- One of two side plates of a machine thigh. Datum: hip axis; x rearward, y up.
- Hip bearing 52 x 7 mm at the datum; knee bearing 37 x 9 mm at y = -445. The first takes 600 N, the second 3,430 N at the knee drive's peak. Both go in from outside.
- Two webs: M5 screws at x = -106 and 67, y = -160, -215, -270; 6 mm dowels at y = -175, -255.
- Knee drive's pivot bush, 14 mm, at (-42, -217): 2,825 N. The drive is 96 mm wide.
- Stop bar's 14 mm end at (5.5, -382).
- A 26 mm pad, 95 mm from the hip and 15 degrees behind upright, must stop the top edge at 65 degrees forward and about 35 back.
- M8 x 1 switches: 50 mm from the hip, 51 degrees either side of down; 32 mm from the knee, 68 degrees either side of up.
- A cover takes six M4 screws; cables pass inward. Two a year.

The knee bearing sets the thickness: 9 mm of seat and a 3 mm shoulder make 12 mm. The plate is 6061, cut by laser. Both bearing seats and the reamed holes are then cut in one set-up, because hip and knee must be parallel.

The stop fixes the top edge. At either end the pad lies 50 degrees from the edge's normal, so the edge belongs at 95 x cos 50 - 13 = 48 mm over the hip axis.

The outline reaches 117 mm forward but only 78 mm back, since the knee drive hangs in front of the joints and its front face already lies at -90. Two windows of 70 x 110 mm let cables and air through, and save weight on a part that swings. The pivot's 2,825 N presses on about 14 x 8 mm of the bush's seat: 25 MPa. Outer rings sit in seats 0.03 mm under size. Black anodised.

CAD program (FreeCAD, mm):

```python
"""Far plate."""

import math
import FreeCAD as App
import Part
from FreeCAD import Vector

UP = Vector(0, 0, 1)
LEAD_IN = 0.5  # chamfer on the bearing seats
PRESS = 0.03  # the seats of the outer rings are this much under size
DOWEL_D = 6
DOWEL_FIT = DOWEL_D + 0.03


def polar(r, angle, centre=(0, 0)):
    return centre[0] + r * math.cos(math.radians(angle)), centre[1] + r * math.sin(math.radians(angle))


def grid(xs, ys, z):
    return [Vector(x, y, z) for x in xs for y in ys]


def on(points, z):
    return [Vector(p[0], p[1], z) for p in points]


def both(v):
    return -v, v


HIP_R = 78
HIP_BEARING = (40, 52, 7)
HIP_RANGE = (-30, 60)
HIP_SWITCH_R = 50
HIP_SWITCH_PAST, KNEE_SWITCH_PAST = 6, 8  # degrees past the range: a switch sees its pin 4 mm before it is over it
THIGH_T = 12
THIGH_L, THIGH_FRONT, THIGH_TOP = 445, -117, 48
THIGH = [(THIGH_FRONT, THIGH_TOP, 10), (THIGH_FRONT, -340, 20), (-35, -THIGH_L - 42, 30), (40, -THIGH_L - 42, 30), (HIP_R, -385, 20), (HIP_R, THIGH_TOP, 10)]
KNEE = (0, -THIGH_L)
WINDOWS, WINDOW_R = [(8, -150, 70, 110), (8, -312, 70, 110)], 12  # centre and size; air and cables pass
WEB_X = (-106, 67)
WEB_Y = -215
WEB_PITCH = 55
WEB_DOWEL_Y = 40
WEB_SCREWS = grid(WEB_X, [WEB_Y + k * WEB_PITCH for k in (-1, 0, 1)], 0)
COVER_SCREWS = [(-105, 36), (66, 36), (-105, -110), (66, -110), (-105, -330), (66, -375)]
TRUNNION = (-42, 228 - THIGH_L)
PIVOT_SEAT = 14
BAR_R = 63
BAR_ANGLE = 85
BAR_AT = polar(BAR_R, BAR_ANGLE, KNEE)
KNEE_BEARING = (20, 37, 9)
KNEE_RANGE = 120
KNEE_SWITCH_R = 32

# Each set of holes: points, diameter
FAR_WEB_SCREWS = (WEB_SCREWS, 5.5)


def plate_seats(z):
    """The reamed holes of a thigh plate: for the webs' dowels, the trunnion's bush and the stop bar."""
    return [(grid(WEB_X, [WEB_Y + y for y in both(WEB_DOWEL_Y)], z), DOWEL_FIT), (on((TRUNNION, BAR_AT), z), PIVOT_SEAT)]


PLATE_SWITCHES = (on([polar(HIP_SWITCH_R, a - 90) for a in both((HIP_RANGE[1] - HIP_RANGE[0]) / 2 + HIP_SWITCH_PAST)]
                     + [polar(KNEE_SWITCH_R, a + 90, KNEE) for a in both(KNEE_RANGE / 2 + KNEE_SWITCH_PAST)], 0), 8)  # tapped M8x1
FAR_PLATE_HOLES = [FAR_WEB_SCREWS, *plate_seats(0), PLATE_SWITCHES, (on(COVER_SCREWS, 0), 4)]  # the cover's screws are tapped M4
HIP_SHOULDER, KNEE_SHOULDER = 48, 32


def drill(shape, sets):
    """Cut the sets of holes through the plate."""
    return shape.cut([Part.makeCylinder(d / 2, THIGH_T + 2, p - UP) for points, d in sets for p in points])


def pocket(shape, d, depth, at=(0, 0), lead=0):
    """A round seat from its mouth at z = 0 up to depth, with a lead-in."""
    mouth = Vector(at[0], at[1], 0)
    shape = shape.cut(Part.makeCylinder(d / 2, depth, mouth))
    if lead:
        shape = shape.cut(Part.makeCone(d / 2 + lead, d / 2, lead, mouth))
    return shape


def outline(corners):
    """A polygon whose corners (x, y, radius) are rounded."""
    points = on(corners, 0)
    arcs = []
    for i, p in enumerate(points):
        r = corners[i][2]
        back = (points[i - 1] - p).normalize()
        ahead = (points[(i + 1) % len(points)] - p).normalize()
        half = back.getAngle(ahead) / 2
        inward = (back + ahead).normalize()
        reach = r / math.tan(half)
        arcs.append((p + back * reach, p + inward * (r / math.sin(half) - r), p + ahead * reach))
    edges = []
    for i, (start, middle, end) in enumerate(arcs):
        edges.append(Part.Arc(start, middle, end).toShape())
        edges.append(Part.LineSegment(end, arcs[(i + 1) % len(arcs)][0]).toShape())
    return Part.Face(Part.Wire(edges))


def thigh_plate():
    plate = outline(THIGH).extrude(UP * THIGH_T)
    for x, y, w, h in WINDOWS:
        corners = [(x - w / 2, y - h / 2, WINDOW_R), (x + w / 2, y - h / 2, WINDOW_R),
                   (x + w / 2, y + h / 2, WINDOW_R), (x - w / 2, y + h / 2, WINDOW_R)]
        window = outline(corners).extrude(UP * (THIGH_T + 2))
        plate = plate.cut(window.translated(-UP))
    return plate


piece = thigh_plate()
for centre, bearing, shoulder in (((0, 0), HIP_BEARING, HIP_SHOULDER), (KNEE, KNEE_BEARING, KNEE_SHOULDER)):
    piece = pocket(piece, bearing[1] - PRESS, bearing[2], centre, LEAD_IN)
    piece = pocket(piece, shoulder, THIGH_T, centre)
piece = drill(piece, FAR_PLATE_HOLES)

result = piece.removeSplitter()
Part.show(result)
```
